Design the cover that closes the gear end of a pasta roller attachment, behind its thickness knob. Datum: the outer face of an inner support plate, z outward; x and y from the frame's centre.

- The frame's rim surrounds the cover: inside it measures 55.6 x 70.6 mm across the flats of a parallelogram slanted by 25°, corners R10.8. Its edge is at z = -7.85 and its floor at -10.85.
- Two M3 threads at (13.5, 27) and (-15, -30), in posts that end 0.2 mm below the datum, in 5.2 mm holes through the support plate. The screws also clamp the support plate, through the cover. Heads: 6 mm wide, 1.3 mm high.
- Passing through: a 6.94 mm shaft at (1.5, -7.5), a 4 mm pin at (1.5, -25), and a 2 x 4 mm pointer, its 4 mm along y, at (-22.5, -7.5).
- The knob's back turns at z = 2.75. Feet of pin and pointer and two bearing ends stand up to 1.3 mm high.
- Seen and handled; keeps flour out. 30,000 a year.

The cover is a visible shell with hardly any load, so I draw it from 0.6 mm stainless 304 and polish it.

The tray measures 54.8 x 69.8 mm across flats and clears the rim by 0.4 mm all round. Its 11.2 mm wall dips 1.25 mm inside the rim, which hides the edge and leaves flour no straight way in.

The face stands at z = 2.1, over the feet of pin and pointer and 0.65 mm short of the knob. Screws pulling on a hollow face would bend it, so two dimples, 1.5 mm deep, bring the metal down onto the support plate. The 6 mm heads reach 0.4 mm past the 5.2 mm holes all round, so the screws clamp the dimples' floors onto the plate round each hole, and the heads sit 0.2 mm below the face. The dimples slope from 13 mm to a 9 mm floor, which a shallow draw can form.

Holes are pierced after drawing, so that they keep their place: 9 mm for the shaft, 5.5 mm for the pin, 3.4 mm for the screws, and a 2.6 x 4.6 mm slot for the pointer.

CAD program (CadQuery, mm):

```python
"""End cover."""

from math import atan2, cos, radians, sin, tan
import cadquery as cq

PLATE_W, PLATE_H, PLATE_R, SLANT = 58, 73, 12, 25  # outside of the frame's rim, both sizes across the flats
POSTS = [(13.5, 27), (-15, -30)]  # cover screws
KNOB_AXIS = (1.5, -7.5)
JOURNAL_D = 7
END_T, END_INSET, END_H, END_R = 0.6, 1.6, 11.2, 3
DIMPLE_D, DIMPLE_FLOOR_D, DIMPLE_H, DIMPLE_R = 13, 9, 1.5, 1.5
SCREW_D = 3
POINTER_W = 4
POINTER_T = 2
POINTER_R = 24
INDEX_R = 17.5
INDEX_ANGLE = 270
PIN_D = 4


def polar(radius, angle, about=(0, 0)):
    return about[0] + radius * cos(radians(angle)), about[1] + radius * sin(radians(angle))


def corners(inset):
    """Corners of the frame rim's outline, less an inset, clockwise from the lower left."""
    w = PLATE_W / 2 - inset
    h, rise = (PLATE_H / 2 - inset) / cos(radians(SLANT)), w * tan(radians(SLANT))
    return [(-w, -h - rise), (-w, h - rise), (w, h + rise), (w, rise - h)]


INDEX_AT = polar(INDEX_R, INDEX_ANGLE, KNOB_AXIS)
POINTER_AT = polar(POINTER_R, 180, KNOB_AXIS)


def tray(inset, height, radius, t):
    """A drawn tray in the frame rim's outline, less an inset; its floor lies on z = 0 and its wall hangs down."""
    return (
        cq.Workplane("XY")
        .polyline(corners(inset))
        .close()
        .extrude(-height)
        .edges("|Z")
        .fillet(PLATE_R - inset)
        .edges(">Z")
        .fillet(radius)
        .faces("<Z")
        .shell(-t)
    )


END_COVER_HOLES = [(JOURNAL_D + 2, KNOB_AXIS), (PIN_D + 1.5, INDEX_AT)]
DIMPLE_HOLES = [(SCREW_D + 0.4, at) for at in POSTS]
POINTER_HOLE = (POINTER_T + 0.6, POINTER_W + 0.6)


def screw_dimple(reach):
    """A dimple of sheet about the z axis, with rounded bends and a flat rim below z = 0."""
    floor_r, top_r = DIMPLE_FLOOR_D / 2, DIMPLE_D / 2
    slope = atan2(DIMPLE_H, top_r - floor_r)
    bend = DIMPLE_R * tan(slope / 2)  # from a corner to the end of its arc
    dx, dz = bend * cos(slope), bend * sin(slope)
    tx, tz = END_T * sin(slope), END_T * cos(slope)  # sheet thickness square to the slope
    return (
        cq.Workplane("XZ")
        .moveTo(0, -DIMPLE_H)
        .lineTo(floor_r - bend, -DIMPLE_H)
        .tangentArcPoint((floor_r + dx, -DIMPLE_H + dz), relative=False)
        .lineTo(top_r - dx, -dz)
        .tangentArcPoint((top_r + bend, 0), relative=False)
        .lineTo(reach, 0)
        .lineTo(reach, -END_T)
        .lineTo(top_r + bend, -END_T)
        .tangentArcPoint((top_r - dx + tx, -dz - tz), relative=False)
        .lineTo(floor_r + dx + tx, -DIMPLE_H + dz - tz)
        .tangentArcPoint((floor_r - bend, -DIMPLE_H - END_T), relative=False)
        .lineTo(0, -DIMPLE_H - END_T)
        .close()
        .revolve(360, (0, 0, 0), (0, 1, 0))
    )


def end_cover_form():
    """The face lies on z = 0, which is 2.1 mm above the brief's datum, with the wall and the screw dimples below it."""
    reach = DIMPLE_D / 2 + 1
    dimple = screw_dimple(reach)
    form = tray(END_INSET, END_H, END_R, END_T)
    form = form.cut(cq.Workplane("XY").pushPoints(POSTS).circle(reach).extrude(-END_T))
    for x, y in POSTS:
        form = form.union(dimple.translate((x, y, 0)))
    return form


part = end_cover_form()
for d, at in END_COVER_HOLES + DIMPLE_HOLES:
    part = part.cut(cq.Workplane("XY").center(*at).circle(d / 2).extrude(-END_H))
part = part.cut(cq.Workplane("XY").center(*POINTER_AT).rect(*POINTER_HOLE).extrude(-END_H))

result = part
```
